This part holds the motor of a 90 mm ducted fan in the air stream and centres its twelve-blade rotor, which has a tip gap of 0.6 mm, in a ring of 94 mm outside diameter. Heights count from the joint with the inlet duct, whose collar is 98 mm across: the ring stands up to 4.8 mm, the rotor reaches 3.5 mm with the rim of its hub, which is open toward the motor, 35 mm wide and 14.5 mm deep round a 16 mm shaft adapter, the motor's face lies at 8 mm (can 36 mm, pilot 12 × 2 mm, four M3 threads on a 25 mm circle), and an outlet duct with a 94.3 mm bore slips on between 7.2 and 12 mm, while four long M3 screws pass at 38 mm each way from the axis. The motor gives 0.3 N m at peak and 144 W of heat (a finned clip on the can sheds it together with the mount), the fan pushes with some 16 N, and 150 mounts are needed a year.

Concentricity decides the process. The ring's seat (94.06 mm) and the motor's pilot bore (12 mm) are milled from the same side in one set-up, which keeps the rotor within 0.1 mm of the ring's centre. Separate pieces would add their errors inside a 0.6 mm gap.

Aluminium 6061-T6 also carries motor heat through the vanes into the air stream. Five vanes join hub and rim, each 2 mm thick and 7 mm high. Five shares no factor with twelve blades, so the blades never pass all vanes at once. Corners of 3.3 mm radius let a 6 mm cutter clear the windows.

The motor sits in a cup 4 mm deep with 0.4 mm of play all round, so that only the pilot locates it, on a floor 3 mm thick. The floor's underside is at 5 mm, 1.5 mm clear of the rotor. The button heads of the motor's screws hang 1.65 mm below it, so they reach into the hollow hub, 2.1 mm clear of its wall and 1.6 mm clear of the shaft adapter. A 94 mm spigot on top centres the outlet duct, and four ears take the long screws.

The model, in build123d:

```python
"""Motor mount. The stator: bored in one set-up for the burst ring and the motor's pilot, it holds the rotor within 0.1 of the ring's centre, and sheds motor heat. The joint with the inlet duct, from which the brief counts heights, lies at z = 55."""

import math
from build123d import *

FAN_BORE = 90
LEAD_IN = 0.4
FAN_HOLES = 38
EAR_D = 10
SPLIT_Z = 55
EAR_TOP = 60
DUCT_D = 94
DUCT_COLLAR_D = 98
RING_PILOT = DUCT_D + 0.06
COLLAR_TOP = 62
VANE_T = 2
VANE_FILLET = 3.3
EAR_FILLET = 4.3
CUP_HOLE = 12
CUP_Z = 60
FAN_MOTOR_Z = 63
CUP_TOP = 67
VANES = 5
FAN_MOTOR_D = 36
FAN_MOTOR_CIRCLE = 25
CUP_BORE = FAN_MOTOR_D + 0.8
CONE_D = 41
CLEARANCE = {2: 2.4, 2.5: 2.9, 3: 3.4, 4: 4.5, 5: 5.5, 6: 6.6}
RIGHT = (1, 0, 0)
AHEAD = (0, 1, 0)
UP = (0, 0, 1)
DOWN = (0, 0, -1)
ON_BASE = (Align.CENTER, Align.CENTER, Align.MIN)
CUT = Mode.SUBTRACT
SIDES = (1, -1)


def aim(point, way, across=None):
    """A place at point whose z points along way."""
    return Location(Plane(point, across or (AHEAD if abs(way[0]) > 0.5 else RIGHT), way))


def polar(r, angle, centre=(0, 0)):
    return centre[0] + r * math.cos(math.radians(angle)), centre[1] + r * math.sin(math.radians(angle))


def ring_of(d, count, start=0):
    return [polar(d / 2, start + 360 * k / count) for k in range(count)]


def corners_of(width, length, centre=(0, 0)):
    return [(centre[0] + u * width / 2, centre[1] + v * length / 2) for u in SIDES for v in SIDES]


def level(points, z):
    return [(x, y, z) for x, y in points]


def outline(corners, plane=Plane.XY):
    """A sketch through corners (u, v) or (u, v, radius)."""
    with BuildSketch() as sketch:
        Polygon(*[corner[:2] for corner in corners], align=None)
        for u, v, *radius in corners:
            if radius:
                fillet(sketch.vertices().sort_by_distance((u, v, 0))[0], radius[0])
    return plane * sketch.sketch


def rod(points, way, d, length, mode=Mode.ADD):
    with Locations(*[aim(point, way) for point in points]):
        Cylinder(d / 2, length, align=ON_BASE, mode=mode)


def drill(points, way, d, depth):
    rod(points, way, d, depth, CUT)


def lead_in(points, way, d):
    """Chamfers the mouths of holes that go in along way."""
    with Locations(*[aim(point, way) for point in points]):
        Cone(d / 2 + LEAD_IN, d / 2, LEAD_IN, align=ON_BASE, mode=CUT)


FAN_EARS = corners_of(2 * FAN_HOLES, 2 * FAN_HOLES)


def spoke_window(inner, outer, spokes, spoke_w, radius):
    """The opening between two spokes, about +x."""
    half = 180 / spokes
    apex = spoke_w / 2 / math.sin(math.radians(half))
    with BuildSketch() as window:
        Circle(outer)
        Circle(inner, mode=CUT)
        add(outline([(apex, 0), *[polar(2 * outer, s * half, (apex, 0)) for s in SIDES]]), mode=Mode.INTERSECT)
        fillet(window.vertices(), radius)
    return window.sketch


def mount_sketch():
    with BuildSketch() as mount:
        Circle(DUCT_COLLAR_D / 2)
        for turn in (45, 135):
            SlotCenterToCenter(2 * math.hypot(FAN_HOLES, FAN_HOLES), EAR_D - 2, rotation=turn)
        fillet(mount.vertices().filter_by(lambda v: math.hypot(v.X, v.Y) < DUCT_COLLAR_D / 2 + 0.1 and abs(v.Y) > 1), EAR_FILLET)
    return mount.sketch


def vane_window(radius=VANE_FILLET):
    return spoke_window(CONE_D / 2, FAN_BORE / 2, VANES, VANE_T, radius)


FAN_MOTOR_SCREWS = ring_of(FAN_MOTOR_CIRCLE, 4, 45)

with BuildPart() as mount:
    extrude(Pos(0, 0, SPLIT_Z) * mount_sketch(), EAR_TOP - SPLIT_Z, UP)
    rod([(0, 0, SPLIT_Z)], UP, DUCT_COLLAR_D, COLLAR_TOP - SPLIT_Z)
    rod([(0, 0, SPLIT_Z)], UP, DUCT_D, CUP_TOP - SPLIT_Z)
    chamfer(mount.edges().sort_by(Axis.Z)[-1], LEAD_IN)
    for mouth, way, d, floor in ((SPLIT_Z, UP, RING_PILOT, CUP_Z), (CUP_TOP, DOWN, CUP_BORE, FAN_MOTOR_Z), (FAN_MOTOR_Z, DOWN, CUP_HOLE, CUP_Z)):
        drill([(0, 0, mouth)], way, d, abs(floor - mouth))
        lead_in([(0, 0, mouth)], way, d)
    for k in range(VANES):
        extrude(Rot(0, 0, k * 360 / VANES) * Pos(0, 0, CUP_Z) * vane_window(), CUP_TOP - CUP_Z, UP, mode=CUT)
    drill(level(FAN_MOTOR_SCREWS + FAN_EARS, SPLIT_Z), UP, CLEARANCE[3], FAN_MOTOR_Z - SPLIT_Z)

result = mount.part
```
